A thin stainless bellows must be joined to the end of an alumina tube in a vacuum interrupter. Your piece goes between the two and keeps them in line while the stack stands in the furnace at about 800 °C.

Take the ceramic's end face as datum. It is flat from 28.1 to 35.5 mm diameter; the bore is 27.5 mm as fired and may vary by 1%. On the other side of your piece lies the bellows' flat cuff, from 33.5 to 35.5 mm.

A shield of 21.5 mm diameter runs through the middle at the opposite potential, so leave more than 2 mm of vacuum round it. Both seams must be vacuum-tight. The bellows flexes through a 2 mm stroke for millions of cycles. The yearly need is 15,000.

Alumina sets the material: iron-nickel-cobalt alloy expands nearly as it does, so the seam is not torn as the furnace cools. The ring is stamped from 0.4 mm strip and nickelled against attack by the filler.

Its flange is flat and 35.5 mm across, level with ceramic and cuff, so both seams are flat lands that stay shut under the stack's weight.

A mandrel sets the bellows in line when it is brazed on. In the ceramic, centring comes from a collar drawn up out of the same strip. It is 27.1 mm outside and reaches 1 mm into the ceramic. The smallest bore as fired is about 27.2 mm, so it always enters.

Extruding thins the collar to 0.2 mm. The opening is then 26.7 mm, which leaves 2.6 mm to the shield.

CAD program (CadQuery, mm):

```python
"""Rear ring. The face for the bellows lies on z = 0; the collar enters the ceramic."""

import cadquery as cq

TUBE_D = 35.5
CERAMIC_BORE = 27.5
RING_T = 0.4
PILOT_D, PILOT_H = CERAMIC_BORE - 0.4, 1  # rear ring and shield centre in the ceramic's bore as fired

result = (
    cq.Workplane("XY")
    .circle(TUBE_D / 2)
    .extrude(RING_T)
    .faces(">Z")
    .workplane()
    .circle(PILOT_D / 2)
    .extrude(PILOT_H)
    .faces(">Z")
    .workplane()
    .hole(PILOT_D - RING_T)
)
```
